- The fork on top of a gripper's piston rod; it carries two pins that swing the jaws. Datum: centre of its foot, z up.
- Rod: end 7.96 mm across, entering 2.6 mm from below, with an M4 thread for a button-head screw M4 × 10, head 7.6 mm.
- Slides 14.9 mm along z in a way of 19 × 24 mm.
- Drive pins: 4 mm m6, 20 long, along y, at x ±6, z 21.9.
- Jaw hubs: 25 mm across, 6 thick, in the plane y 0, centred at x ±13. At the top of the stroke their centres are only 14.6 mm above the foot.
- Loads: 643 N up or 603 N down from the rod; up to 1,180 N on one pin when its jaw is blocked just short of open, 990 N of it sideways into the way.
- Greased, 5 to 60 °C, 3,000 a year.

Sliding edges and pin seats want a hard surface, and a struck jaw wants a tough core. That points to 16MnCr5, milled from flat bar and case-hardened above the yoke. The edges are then ground to 18.95 mm, for 0.05 mm of play in the way.

Two legs, 3.85 mm thick, hold each pin on both sides of the hub, with 6.3 mm between them. A load of 1,180 N then presses on the seats with about 42 MPa. The seats are 3.995 mm, a light press for an m6 pin.

At the top of the stroke the hubs come down almost to the foot. The yoke between the legs is therefore a roof: 4.6 mm high over the middle 8.6 mm, and falling to 1.9 mm at the edges. In its middle there is just room for a 2.6 mm socket that centres the rod and a 2 mm web for the screw. An 8 mm way above lets the screw and its key in.

The model, in OpenSCAD:

```openscad
// Slotted guide.

$fn = 96;

eps = 0.01;

EDGE_BREAK = 0.3;
PIVOT_X = 13;
PIVOT_Z = 83;
OVERTRAVEL = 1.5;  // degrees past parallel with nothing between the jaws, and no air
HUB_T = 6;
DRIVE_PIN_D = 4;
PRESS = 0.01;  // the pins are bought, and m6: 0.004 to 0.012 over size. So their fits are made in the holes
DRIVE_SEAT = DRIVE_PIN_D - PRESS / 2;  // steel in steel
PIN_X = 6;
CRANK = PIVOT_X - PIN_X;  // from the pivot to the line that the drive pin runs on
SLOT_ANGLE = 33;  // of the slot in each jaw's hub that a drive pin runs in: it points inward, so far below the level with the jaws parallel
SLOT_OFFSET = 2;  // its centre line passes below the pivot

// Height of the drive pins above the gripper's base, not the guide's foot, the jaws opened so many degrees from parallel.
function pin_z(opening) =
    let (a = opening - SLOT_ANGLE)
    PIVOT_Z + (CRANK * sin(a) - SLOT_OFFSET) / cos(a);

PIN_Z = pin_z(-OVERTRAVEL);
PISTON_Z = 15.5;
SCREW_RECESS = 5;
ROD_HOLE = 8;
ROD_Z = PISTON_Z + SCREW_RECESS;
ROD_L = 36;
WAY_W = 19;
GUIDE_SOCKET = 2.6;  // the rod's end is piloted in the foot, and screwed up against the web
GUIDE_WEB = 2;
GUIDE_Z = ROD_Z + ROD_L - GUIDE_SOCKET;
GUIDE_W = WAY_W - 0.05;  // the pressed drive pins swell its edges a little
GUIDE_T = 14;
GUIDE_PIN_Z = PIN_Z - GUIDE_Z;
GUIDE_H = GUIDE_PIN_Z + WAY_W / 2 - PIN_X;
GUIDE_CORNER_R = 1;
GUIDE_SCREW_HOLE = 4.5;
GUIDE_HEAD_ROOM = 8;
FORK_GAP = HUB_T + 0.3;
YOKE_H = GUIDE_SOCKET + GUIDE_WEB;  // the yoke is a roof that rises between the hubs
YOKE_EDGE_H = 1.9;
YOKE_FLAT = 8.6;
SIDES = [-1, 1];

// A through hole about z = 0 with both mouths broken.
module chamfered_hole(d, length) {
    r = d / 2;
    end = length / 2;
    mouth = r + EDGE_BREAK + eps;
    rotate_extrude()
        polygon([
            [0, -end - eps], [mouth, -end - eps], [r, EDGE_BREAK - end],
            [r, end - EDGE_BREAK], [mouth, end + eps], [0, end + eps]
        ]);
}

// The fork's legs, seen along the pins.
module guide_profile() {
    translate([-GUIDE_W / 2 + GUIDE_CORNER_R, GUIDE_CORNER_R])
        offset(r = GUIDE_CORNER_R)
            square([GUIDE_W - 2 * GUIDE_CORNER_R, GUIDE_H - 2 * GUIDE_CORNER_R]);
}

// The profile at full thickness, the edges of both its faces chamfered.
module guide_blank() {
    rotate([90, 0, 0])
        hull() {
            linear_extrude(GUIDE_T - 2 * EDGE_BREAK, center = true)
                guide_profile();
            linear_extrude(GUIDE_T, center = true)
                offset(delta = -EDGE_BREAK)
                    guide_profile();
        }
}

module hub_slot() {
    rotate([90, 0, 0])
        linear_extrude(FORK_GAP, center = true)
            polygon([
                [-YOKE_FLAT / 2, YOKE_H], [YOKE_FLAT / 2, YOKE_H],
                [WAY_W / 2, YOKE_EDGE_H], [WAY_W / 2, 2 * GUIDE_H],
                [-WAY_W / 2, 2 * GUIDE_H], [-WAY_W / 2, YOKE_EDGE_H]
            ]);
}

module rod_hole() {
    socket = ROD_HOLE / 2;
    screw = GUIDE_SCREW_HOLE / 2;
    head = GUIDE_HEAD_ROOM / 2;
    rotate_extrude()
        polygon([
            [0, -eps], [socket + EDGE_BREAK + eps, -eps], [socket, EDGE_BREAK],
            [socket, GUIDE_SOCKET], [screw, GUIDE_SOCKET],
            [screw, YOKE_H], [head, YOKE_H],
            [head, GUIDE_H + eps], [0, GUIDE_H + eps]
        ]);
}

difference() {
    guide_blank();

    // The hubs run in the slot between the legs
    hub_slot();

    // Seats of the drive pins; the rod's socket, and the way of its screw
    for (side = SIDES)
        translate([side * PIN_X, 0, GUIDE_PIN_Z])
            rotate([90, 0, 0])
                chamfered_hole(DRIVE_SEAT, GUIDE_T);
    rod_hole();
}
```
